- Presses a wheel's fixed axle into its seat, so that it can neither turn nor pull out.
- Datum: the axle's centreline, and the seat's outer end (y = 0, inboard positive).
- Axle: 16 mm, with a flat on top, 6.5 mm above centre and 9.3 mm wide, from y = 0 to 41.
- Seat block: its top lies 7.5 mm below the flat. M8 threads at 13.5 mm either side of the axle, at y = 8 and 31.
- Force on the flat: 20 kN in all, shared by the four threads.
- The axle passes on up to 14 N m of motor torque and 36 N m of bending.
- Room: a post 21 mm behind the axle's centre; 27 mm free above the flat.
- Indoors; 10 a year.

This is a short beam: screws pull at both sides and the axle's flat pushes up in the middle. Half of 20 kN on 13.5 mm, less the spread over the flat, gives about 112 N m.

A plate 39 mm long and 10 mm thick has a section modulus of 650 mm³, so the stress is about 172 MPa. 6061-T6 yields near 275 MPa. At 8 mm the stress would be about 268 MPa, with nothing in hand.

The clamped flat resists 20 kN × 4.6 mm = 92 N m before the axle can tip the plate, against 14 N m from the motor.

The width of 41 mm clears the post by 0.5 mm. That leaves 2.5 mm of metal outside the 9 mm holes, too little for our laser. The blank is laser-cut and the holes are drilled.

CAD program (CadQuery, mm):

```python
"""Axle clamp. z = 0 is its underside, which lies on the axle's flat, 6.5 above the axle's centreline."""

import cadquery as cq

CLEAR = {3: 3.4, 4: 4.5, 6: 6.6, 8: 9}  # clearance holes
CLAMP_SCREWS_AT = (8, 31)
CLAMP_PITCH = 27
CLAMP_W, CLAMP_L, CLAMP_T = 41, 39, 10
SIDES = (-1, 1)  # the two sides of the axle, along x

screws = (
    cq.Workplane("XY")
    .pushPoints([(s * CLAMP_PITCH / 2, y) for s in SIDES for y in CLAMP_SCREWS_AT])
    .circle(CLEAR[8] / 2)
    .extrude(CLAMP_T)
)

clamp = (
    cq.Workplane("XY")
    .box(CLAMP_W, CLAMP_L, CLAMP_T, centered=(True, False, False))
    .edges("|Z")
    .fillet(2)
    .cut(screws)
)

result = clamp
```
